When a short circuit passes through one pole of a circuit breaker, this moving armature must jump 4.5 mm upward inside a coil and carry a plastic striker against the trip lever. Taking heights from the floor of its plastic guide tube, the fixed core's face is at 12 mm, the coil lies between 5.5 and 17.4 mm, and the yoke's lower plate surrounds the tube from 3.9 to 4.9 mm; the tube's bore narrows from 4.76 mm at the core to 4.51 mm at the floor. The striker has a head 2.9 mm in diameter and 1.5 mm high, on which a return spring of 2.8 mm outside diameter presses with 1.4 N at rest; the part works dry in a 40 °C cabinet, and 300,000 a year are wanted.

A solid steel slug carries the most flux for its diameter, and cold heading forms it from wire with almost no waste. C10C is soft enough to head and magnetises well; zinc protects it.

The diameter is 4.4 mm, which leaves about 0.1 mm in the narrowest part of the tube. With a length of 7.5 mm, the face rests 4.5 mm below the core. At the top of the stroke the lower end is at 4.5 mm, still inside the yoke's plate, so the flux keeps its short way across the tube's wall.

A pocket 2.8 mm wide and 1.5 mm deep grips the striker's head with 0.1 mm of interference, and the spring keeps the head down. The ring left round the pocket has 9 mm². Lifting against 1.4 N needs √(2 x 1.26e-6 x 1.4/9e-6) = 0.63 T there, well below saturation.

A 0.3 mm chamfer breaks the lower edge.

CAD program (CadQuery, mm):

```python
"""Plunger, upright. Z = 0 is its upper face, which rests 7.5 mm above the floor of the guide tube."""

import cadquery as cq

PLUNGER_D = 4.4
PLUNGER_L = 7.5
STRIKER_HEAD = (2.8, 1.5)

PLUNGER = [(0, -PLUNGER_L), (PLUNGER_D / 2 - 0.3, -PLUNGER_L), (PLUNGER_D / 2, 0.3 - PLUNGER_L), (PLUNGER_D / 2, 0),
           (STRIKER_HEAD[0] / 2, 0), (STRIKER_HEAD[0] / 2, -STRIKER_HEAD[1]), (0, -STRIKER_HEAD[1])]

result = cq.Workplane("XZ").polyline(PLUNGER).close().revolve(360, (0, 0, 0), (0, 1, 0))
```
